- Outer side plate of a rope-driven elbow joint. It holds the free end of the joint's axle. Datum: the elbow axis.
- The axle is 12 mm across. Its end has a 0.5 mm chamfer and stops 0.3 mm short of the plate's outer face. A bearing ring on it sets the plate 20 mm from the arm's main link.
- A block between link and plate is held by an M5 screw, 45 mm up the arm.
- A pulley with a 64 mm rim turns in the gap. Its 4 mm rope arrives from above, 30 mm ahead of the axis, and wraps round the front and downward. When the drive is vented the rope goes slack by up to 63 mm, and must not leave its groove.
- A stop pin with an M4 thread hangs from the plate into the gap, 41.6 mm below and 37.5 mm behind the axis.
- Rope pull up to 1.7 kN, of which about 1.2 kN reaches this plate.
- Needed: 20 a year, left and right.

The plate works mainly in its own plane, so 3 mm of 6061 sheet is enough: the axle bears on 2.2 mm of the thickness, and 1.2 kN on 12 × 2.2 mm is 45 MPa. It is laser-cut, and the seat is reamed.

The outline follows the three fixings. A 37 mm radius covers the pulley. One tapered arm runs up to the block's screw, and a narrower tail runs down and back to the stop pin. Being flat and symmetrical through its thickness, the plate turns over to serve the other arm.

Against the slack rope I drill four holes on a 34 mm radius for 2.5 mm spring pins. They start ahead of the axis and go round below it to the rear. Each pin stands 0.75 mm off the rim, too little for a 4 mm rope to slip through.

CAD program (build123d, mm):

```python
"""Elbow cheek. The elbow axis is z; +x runs up the arm, and +y ahead."""

import math
from functools import cache
from build123d import *

CLEAR = {3: 3.4, 4: 4.5, 5: 5.5, 6: 6.6, 12: 12.5}
AXLE_D = 12
CHEEK_T = 3
PULLEY_D = 64
GUARD_PIN, GUARD_OVER = (2.5, 12), 2  # the spring pins' middles stand so far outside each rim, and keep a slack wire in its groove
GUARD_ANGLES = dict(arm=(125, 175, 225, 275), hip=(105, 155, 205, 255), guide=(265, 305, 345))
STOP_X = 45
CHEEK_R = 37
CHEEK_TIP = 13
TAIL_R = 56
TAIL_ANGLE = 222


def polar(radius, degrees):
    return radius * math.cos(math.radians(degrees)), radius * math.sin(math.radians(degrees))


def cut_holes(d, *spots):
    with Locations(*spots):
        Circle(d / 2, mode=Mode.SUBTRACT)


STOP_SCREW = (STOP_X, 0)


def guards(wheel, rim=PULLEY_D, at=(0, 0)):
    return [tuple(Vector(at) + Vector(polar(rim / 2 + GUARD_OVER, a)))[:2] for a in GUARD_ANGLES[wheel]]


def cheek(tail):
    with BuildPart() as plate:
        with BuildSketch():
            with BuildLine():
                CenterArc((0, 0), CHEEK_R, 0, 360)
            make_face()
            add(teardrop(CHEEK_R, (STOP_X - 5, 0), CHEEK_TIP))
            if tail:
                add(teardrop(CHEEK_R, polar(TAIL_R, TAIL_ANGLE), 5))
                cut_holes(CLEAR[4], polar(TAIL_R, TAIL_ANGLE))
            cut_holes(AXLE_D, (0, 0))
            cut_holes(CLEAR[5], STOP_SCREW)
            cut_holes(GUARD_PIN[0], *guards("arm"))
        extrude(amount=CHEEK_T / 2, both=True)
    return plate.part


def teardrop(radius, tip, tip_radius, at=(0, 0)):
    """Two circles and their tangents."""
    way = Vector(tip) - Vector(at)
    heading, spread = math.degrees(math.atan2(way.Y, way.X)), math.degrees(math.acos((radius - tip_radius) / way.length))
    touch = lambda centre, r, k: Vector(centre) + Vector(polar(r, heading + k * spread))
    with BuildSketch() as drop:
        with BuildLine():
            Line(touch(at, radius, -1), touch(tip, tip_radius, -1))
            ThreePointArc(touch(tip, tip_radius, -1), touch(tip, tip_radius, 0), touch(tip, tip_radius, 1))
            Line(touch(tip, tip_radius, 1), touch(at, radius, 1))
            ThreePointArc(touch(at, radius, 1), touch(at, -radius, 0), touch(at, radius, -1))
        make_face()
    return drop.sketch


@cache
def make_elbow_cheek():
    return cheek(tail=True)


result = make_elbow_cheek()
```
